Where the front and rear covers of a round robot meet, an upright part on each side must hold their edges flush. With the shelf's top as z = 0 and the body's axis as x = y = 0, the covers' seats lie at x 208.2 at the foot and lean inward 0.3 degrees. Their M3 screws come at y −8 (front) at z 85, 155 and 260, and at y +8 (rear) at z 85, 118, 155 and 260. The shelf offers an M5 screw at x 185, y 4 and an M4 at x 168, y −4; on the opposite side of the robot, seen from the part, both y values change sign. From z 32 up, a door sweeps past at radius 201. The joined covers carry pushes themselves. Production needs 3,000 a year, preferably of one kind.

Between the door at 201 mm and the covers' seats at 208.2 there is room for little more than a sheet. The rail is therefore an angle of 3 mm steel, laser cut, bent once, tapped and zinc-plated. Three millimetres are one diameter of thread for M3, and the inner face still clears the door by 2.8 mm at the top, where the lean brings it closest.

The upright is 28 mm wide and 272 mm high, and is bent 0.3 degrees past square to follow the seats.

One kind serves both sides when it is turned half round. For that, both rows have the same four holes, of which one stays empty. The two holes in the foot are slots that run from front to rear, long enough for screws at y +4 or −4. The slots also let the rail shift a little, to centre it on the seam before it is tightened.

The model, in CadQuery:

```python
"""Seam rail. Stands on the shelf behind a side seam; all four body shells are screwed to the two rails."""

import math
import cadquery as cq

CLEAR = {3: 3.4, 4: 4.5, 5: 5.5, 6: 6.6}
SIDE_POST_X = 185
SHELF_TOP = 490
RAIL_X, RAIL_LEAN, RAIL_T, RAIL_W, RAIL_TOP, RAIL_SCREW_Y = 208.2, 0.3, 3, 28, 762, 8
FRONT_SCREW_ZS, REAR_SCREW_ZS, WING_SCREW_ZS = (575, 645, 750), (575, 608), (645, 750)
RAIL_FOOT_X, RAIL_FOOT_SCREW = 158, (168, -4)

x, height = RAIL_X - RAIL_T / 2, RAIL_TOP - SHELF_TOP
heights = sorted(set(FRONT_SCREW_ZS + REAR_SCREW_ZS + WING_SCREW_ZS))

# The section of bent sheet; its upper end is square to the leaning leg
lean, half = math.radians(RAIL_LEAN), RAIL_T / 2
top_x = x - (height - half) * math.tan(lean)
end_x, end_z = half * math.cos(lean), half * math.sin(lean)
corner = half * math.tan(lean) + half / math.cos(lean)
outer_x, inner_x = x + corner, x - corner

rail = (
    cq.Workplane("XZ")
    .polyline([
        (RAIL_FOOT_X, 0),
        (outer_x, 0),
        (top_x + end_x, height + end_z),
        (top_x - end_x, height - end_z),
        (inner_x, RAIL_T),
        (RAIL_FOOT_X, RAIL_T),
    ])
    .close()
    .extrude(RAIL_W / 2, both=True)
)
# The inside radius of the bend is one thickness
rail = rail.edges(cq.selectors.NearestToPointSelector((inner_x, 0, RAIL_T))).fillet(RAIL_T)
rail = rail.edges(cq.selectors.NearestToPointSelector((outer_x, 0, 0))).fillet(2 * RAIL_T)

for at, size in ((SIDE_POST_X, 5), (RAIL_FOOT_SCREW[0], 4)):
    rail = rail.cut(
        cq.Workplane("XY")
        .center(at, 0)
        .slot2D(9 + CLEAR[size], CLEAR[size], 90)
        .extrude(RAIL_T)
    )

screw_holes = (
    cq.Workplane(cq.Plane(origin=(x - RAIL_T, 0, 0), xDir=(0, 1, 0), normal=(1, 0, math.tan(lean))))
    .pushPoints([(s * RAIL_SCREW_Y, z - SHELF_TOP) for s in (-1, 1) for z in heights])
    .circle(3 / 2)
    .extrude(2 * RAIL_T)
)

result = rail.cut(screw_holes)
```
